Each arm of a companion robot turns in a bearing housing that hangs from a horizontal plate. This piece joins the two and carries the drive; 300 are made a year.

Datum: the shoulder axis at the housing's inner end face. The axis rises 12.5° outward.
- Housing: 49 mm across, four M4 threads on a 37 mm circle, at 45°.
- Shaft: 12 mm, passes through, with turning parts up to 20 mm.
- Plate: its underside is 40 mm above the datum. Two M4 screws come down through it, 27.5 mm inboard and 18 mm to each side.
- Behind: four M4 studs for the servo, 23 mm to each side, 18 mm above and 44 mm below the axis. The encoder has two M2.5 screws, 26 mm above, 9 mm apart.
- Load: 100 N along the axis, in or out, 336 mm below it.

The pull bends the piece with 100 x (336 + 39) = 37.5 N m where it turns under the plate. On a strip 58 x 4 mm that is 242 MPa. Between the two threads in the foot only 50 mm of width remain, and the stress there reaches 281 MPa. Mild steel would yield, so it is S355, which keeps a fifth in hand.

It is laser-cut, bent once, tapped and zinc-plated. The leg stands square to the shoulder axis and the foot lies level, so the corner opens to 102.5°; the tilt is made in the bend, and the housing can be a plain turned piece.

All threads lie in the 4 mm steel itself, except at the housing, which has its own. The width of 58 mm takes the servo's studs with 4 mm of steel beside them. The middle hole is 23 mm, which clears everything that turns.

The part in CadQuery (millimetres):

```python
"""Shoulder hanger. The origin is the brief's datum; x points up the leg, y to the side and z inboard along the shoulder axis."""

import math
import cadquery as cq

SIDES = (-1, 1)  # left, right
CLEAR = {2.5: 2.9, 3: 3.4, 4: 4.5, 5: 5.5, 6: 6.6, 8: 9}  # ISO 273 clearance holes
SHOULDER_AT = (-5, 152, 790)
SHOULDER_TILT = 12.5
PLATE_Z = 819
HOUSING_Z = (-51, -19)
HOUSING_PCD = 37
READER_SCREWS = [(side * 4.5, 26) for side in SIDES]
HANGER_BORE = 23
HANGER_T, HANGER_WIDTH, HANGER_DROP, HANGER_FOOT, HANGER_SCREW = 4, 58, 52, 28, (17, 18)
SERVO_POSTS = [(side * 23, y) for side in SIDES for y in (18, -44)]


def polar(radius, degrees, centre=(0, 0)):
    return centre[0] + radius * math.cos(math.radians(degrees)), centre[1] + radius * math.sin(math.radians(degrees))


def circle_of(diameter, count, start=0):
    return [polar(diameter / 2, start + 360 * k / count) for k in range(count)]


def drill(points, diameter, plane="XY"):
    """Cutters for holes right through the strip at a plane."""
    return cq.Workplane(plane).pushPoints(points).circle(diameter / 2).extrude(2 * HANGER_T, both=True)


HANGER_CORNER = ((PLATE_Z - HANGER_T / 2 - SHOULDER_AT[2] - (HOUSING_Z[0] - HANGER_T / 2) * polar(1, SHOULDER_TILT)[1]) / polar(1, SHOULDER_TILT)[0], HANGER_T / 2)
HANGER_END = polar(HANGER_FOOT, 90 - SHOULDER_TILT, HANGER_CORNER)
HANGER_MITRE = HANGER_T / 2 * math.tan(math.radians((90 - SHOULDER_TILT) / 2))
OUTER_CORNER = (HANGER_CORNER[0] + HANGER_MITRE, 0)
INNER_CORNER = (HANGER_CORNER[0] - HANGER_MITRE, HANGER_T)

seat_x, seat_z = polar(HANGER_SCREW[0], 90 - SHOULDER_TILT, HANGER_CORNER)
normal_x, normal_z = polar(1, -SHOULDER_TILT)
HANGER_SEAT = cq.Plane(origin=(seat_x, 0, seat_z), xDir=(0, 1, 0), normal=(normal_x, 0, normal_z))

# The bent strip; the inner radius is one thickness
hanger = (
    cq.Workplane("XZ")
    .polyline([
        (-HANGER_DROP, 0),
        OUTER_CORNER,
        polar(HANGER_T / 2, -SHOULDER_TILT, HANGER_END),
        polar(HANGER_T / 2, 180 - SHOULDER_TILT, HANGER_END),
        INNER_CORNER,
        (-HANGER_DROP, HANGER_T),
    ])
    .close()
    .extrude(HANGER_WIDTH / 2, both=True)
    .edges("|Y")
    .edges(cq.selectors.NearestToPointSelector((OUTER_CORNER[0], 0, OUTER_CORNER[1])))
    .fillet(2 * HANGER_T)
    .edges("|Y")
    .edges(cq.selectors.NearestToPointSelector((INNER_CORNER[0], 0, INNER_CORNER[1])))
    .fillet(HANGER_T)
)

hanger = (
    hanger
    .cut(drill([(0, 0)], HANGER_BORE))
    .cut(drill([(y, x) for x, y in READER_SCREWS], 2.5))
    .cut(drill(circle_of(HOUSING_PCD, 4, 45), CLEAR[4]))
    .cut(drill([(y, x) for x, y in SERVO_POSTS], 4))
    .cut(drill([(side * HANGER_SCREW[1], 0) for side in SIDES], 4, HANGER_SEAT))
)

result = hanger
```
